A 100 A breaker has to stand well forward of the gear plate, so that its toggle comes through the front cover. Design the piece that holds it there.

Datum: centre of the breaker's back.
- Gear plate: front face 97 behind the datum, flat from z = -109 to 109.
- Breaker: 105 wide, 161 high, 1.9 kg. Two M4 screws enter from the front at (-17.5, -45) and (17.5, 45). The space behind is closed once the plate is in, so no loose nuts.
- Three voltage taps: bare blades 0.8 thick at z = 86, pointing backward to 1 behind the datum. They carry 380 V and need 5.5 of air to any metal.

Load: the user pushes the toggle up or down with 50 N. The set vibrates. It is dry inside the box, and the bracket must conduct to the earthed gear plate. Yearly need: 300.

A hat section does this in one piece: a flat top for the breaker, two legs for the distance and two feet on the gear plate. It is 2 mm DC01, laser cut and folded, spot-welded to the plate and zinc plated with it. The weld carries the earth.

The hat is 97 deep, which puts the breaker's back on the datum. Its top is 156 high, so the upper leg's outer face lies at z = 78. The tap blades begin at 85.6 and have 7.6 of air, against the 5.5 required. The feet reach z = ±100 and stay on the plate's flat.

It is 100 wide, inside the breaker's 105. The toggle's 50 N is shared by two legs. If the feet gave no support against turning, each leg would bend with 25 x 95 = 2,375 N mm. On a section modulus of 100 x 2² / 6 = 67 mm³ that is 36 MPa, which is low for this steel.

Two 5.4 holes take pressed-in M4 nuts.

The part in FreeCAD (millimetres):

```python
"""Breaker bracket."""

import FreeCAD as App
import Part
from FreeCAD import Vector

SHEET = 2
CLINCH = {4: (5.4, 7.9, 2), 5: (6.4, 8.7, 2), 6: (8.7, 11, 4), 8: (10.5, 12.7, 5.5)}  # hole, body, height
GEAR_Y = 257
BREAKER_Y = 160
BREAKER_SCREWS = ((-17.5, -45), (17.5, 45))


def edges_along_x(shape, *corners):
    """The edges parallel to X that pass through corners (y, z)."""
    return [
        e for e in shape.Edges
        if e.BoundBox.XLength > 1
        and any((e.CenterOfMass - Vector(0, y, z)).Length < 1e-4 for y, z in corners)
    ]


back = GEAR_Y - BREAKER_Y - SHEET

# One face follows the line, and the metal lies to its left
face_line = [(back, 100), (back, 78), (0, 78), (0, -78), (back, -78), (back, -100)]
other_line = [
    (back + SHEET, 100),
    (back + SHEET, 78 - SHEET),
    (SHEET, 78 - SHEET),
    (SHEET, -78 + SHEET),
    (back + SHEET, -78 + SHEET),
    (back + SHEET, -100),
]
points = [Vector(-50, y, z) for y, z in face_line + other_line[::-1]]
section = Part.Face(Part.makePolygon(points + points[:1]))
bracket = section.extrude(Vector(100, 0, 0))

# Bends: inside radius SHEET, outside radius 2 * SHEET
inside = [face_line[1], other_line[2], other_line[3], face_line[4]]
outside = [other_line[1], face_line[2], face_line[3], other_line[4]]
bracket = bracket.makeFillet(SHEET, edges_along_x(bracket, *inside))
bracket = bracket.makeFillet(2 * SHEET, edges_along_x(bracket, *outside))

for x, z in BREAKER_SCREWS:
    bracket = bracket.cut(Part.makeCylinder(CLINCH[4][0] / 2, SHEET, Vector(x, 0, z), Vector(0, 1, 0)))

result = bracket
Part.show(result)
```
